Needed: 200 impellers a year for the water jet of a small rescue boat, which runs in salt water with sand.

Datum: the shaft's shoulder; distances aft along the axis.
- Duty: 9.7 l/s at 17,400 rpm when towing, against up to 1.3 bar. Torque 0.64 N m without end, 1.0 N m at peak.
- It turns anticlockwise as seen from ahead, and drives water aft.
- Shaft: 7.98 mm, with a flat 3 mm from the axis, from 0 to 40. The shoulder is 10 mm across.
- An M8 thread runs from 27 to 40 on the same length. The lock nut is 13 mm across flats and 9.2 mm high, and must lie wholly on it.
- The steel ring around it has a 48.6 mm bore.
- The stator's hub, 24 mm across, begins at 42.

The free ring is 48.6 mm outside and 24 mm inside, 1,403 mm2, so 9.7 l/s moves at 6.9 m/s. At 290 turns a second that is 24 mm a turn. I choose a 32 mm pitch: three blades about 2 mm thick take up 6 mm of it, and the remaining 26 mm leaves some slip.

Each blade wraps 110 degrees. They don't overlap, so the wax pattern leaves a plain die. Cast 316 resists salt and sand. Tips, faces and bore are turned true afterwards, to a 48 mm diameter with a 0.3 mm gap, and the D bore is broached.

Pressure puts about 59 N on a blade. At its root, 2.5 mm thick along the axis with a 1 mm fillet, that is roughly 20 MPa.

The hub grows from 12 mm at the shoulder to the stator's 24 mm. It is 40 mm long, with a recess 20 mm wide and 10 mm deep that hides the nut from the flow.

CAD program (build123d, mm):

```python
"""Impeller. It turns anticlockwise as seen from ahead, the side of z = 0."""

from build123d import *

IMPELLER_L = 40
IMPELLER_D = 48
HUB_D, HUB_NOSE_D, NUT_RECESS_D, NUT_RECESS = 24, 12, 20, 10
IMPELLER_PLAY, IMPELLER_MOUTH = 0.01, 8.4
BLADES, BLADE_PITCH = 3, 32  # 26 net of the blades' thickness: 126 N of pull at 17,400 rpm on 57 A; 39 N at 35 km/h on 43 A
BLADE_AT, BLADE_WRAP, BLADE_R, BLADE_ROOT, BLADE_TIP = 18, 110, 1, 2.5, 1.6  # thicknesses along the axis
BLADE_FORM = (0.55, 0.85, 1, 1, 1, 1, 1, 1, 1, 0.85, 0.55)  # share of that thickness, from the leading edge to the trailing edge
BLADE_L, BLADE_START = BLADE_PITCH * BLADE_WRAP / 360, (360 / BLADES - BLADE_WRAP) / 2
SHAFT_D = 8
FLAT = 1
ABOVE = (Align.CENTER, Align.CENTER, Align.MIN)


def turned(*profile):
    """A round body from its (radius, z) corners."""
    with BuildPart() as body:
        with BuildSketch(Plane.XZ):
            Polygon(*profile, align=None)
        revolve(axis=Axis.Z)
    return body.part


def d_bore(play):
    with BuildSketch() as bore:
        Circle(SHAFT_D / 2 + play)
        with Locations((0, SHAFT_D - FLAT + play)):
            Rectangle(SHAFT_D, SHAFT_D, mode=Mode.SUBTRACT)
    return bore.sketch


def helicoid(section):
    """A solid along one blade's helix; section gives its radial cut from the blade's height and share of thickness."""
    with BuildPart() as solid:
        for k, share in enumerate(BLADE_FORM):
            along = k / (len(BLADE_FORM) - 1)
            with BuildSketch(Plane.XZ.rotated((0, 0, BLADE_WRAP * along))):
                add(section(BLADE_AT + BLADE_L * along, share))
        loft()
    return solid.part


def blade_section(z, share):
    hub, tip, root = HUB_D / 2, IMPELLER_D / 2 + 1, share * BLADE_ROOT / 2
    half = [(hub - 1, root + BLADE_R), (hub - 0.1, root + BLADE_R), (hub + 0.2, root), (tip, share * BLADE_TIP / 2)]
    with BuildSketch() as blade:
        Polygon(*[(r, z - h) for r, h in half], *[(r, z + h) for r, h in half[::-1]], align=None)
        fillet(blade.vertices().group_by(Axis.X)[2], BLADE_R)
    return blade.sketch


def impeller_form(diameter):
    """Hub and right-hand blades, which don't overlap, so that the wax leaves a plain die."""
    with BuildPart() as form:
        add(turned((0, 0), (HUB_NOSE_D / 2, 0), (HUB_D / 2, BLADE_AT - 2), (HUB_D / 2, IMPELLER_L), (0, IMPELLER_L)))
        with PolarLocations(0, BLADES, BLADE_START):
            add(helicoid(blade_section))
        Cylinder(diameter / 2, 3 * IMPELLER_L, mode=Mode.INTERSECT)
    return form.part


with BuildPart() as impeller:
    add(impeller_form(IMPELLER_D))
    extrude(d_bore(IMPELLER_PLAY), IMPELLER_L, mode=Mode.SUBTRACT)
    Cone(IMPELLER_MOUTH / 2, 0, IMPELLER_MOUTH / 2, align=ABOVE, mode=Mode.SUBTRACT)
    with Locations((0, 0, IMPELLER_L)):
        Hole(NUT_RECESS_D / 2, NUT_RECESS)

result = impeller.part
```
